Job: the ring on the front end of a spring cylinder, to which the removable front cap is screwed. 200 a year.

Datum is the cylinder's axis, with x across the machine. The ring is welded to a Ø219 steel tube that ends 9 mm below the ring's front face. The cap has a Ø219 spigot, 3 mm long, which enters the ring from the front. Eight M10 screws hold it, at (±102, ±66) and (±66, ±102), and reach 23 mm into the ring.

The springs push the cap off with up to 26 kN, varying with each stroke of the arm. The cylinder rocks between two cheeks that stand 130 mm either side of the axis in x. A rib on the inside of the cheek at -x stands 8 mm proud, and the ring swings past it. Fitters handle the ring's edges.

The screws lie 121.5 mm from the axis. A round ring with 7 mm of steel outside their holes would be 267 mm across and would not pass between the cheeks. An octagon does: 232 mm across the flats, which leaves 14 mm to each cheek and 6 mm to the rib, with the screws in its fuller corners.

The outline is laser-cut from 25 mm S355 plate, which welds well to the tube. In plate that thick a laser can be off by half a millimetre, more than the 0.3 mm of play in the bore, so the bore is laser-cut to 216 mm and then turned to 219.3 mm. The bore takes both the tube and the cap's spigot, so one turning cut centres the two on each other.

The 25 mm thickness gives the screws their full 23 mm of thread. Each carries 26 / 8 = 3.3 kN from the springs, little for an M10. The holes are tapped right through. Tumbling breaks the edges for the fitters' hands.

The part in CadQuery (millimetres):

```python
"""Balancer flange."""

import cadquery as cq


def grid(du, dv):
    """Two or four spots, that far apart."""
    return sorted({(i * du / 2, j * dv / 2) for i in (-1, 1) for j in (-1, 1)})


SHELL_D = 219
CAP_PLATE = 25
CAP_FLATS = 232
CAP_CORNER = 46
CAP_SPOTS = grid(204, 132) + grid(132, 204)

FLANGE_BORE = SHELL_D + 0.3

result = (
    cq.Workplane("XY")
    .box(CAP_FLATS, CAP_FLATS, CAP_PLATE, centered=(True, True, False))
    .edges("|Z")
    .chamfer(CAP_CORNER)
    .edges("|Z")
    .fillet(8)
    .faces(">Z")
    .workplane(origin=(0, 0, CAP_PLATE))
    .hole(FLANGE_BORE)
    # cap screws
    .pushPoints(CAP_SPOTS)
    .hole(10)
)
```
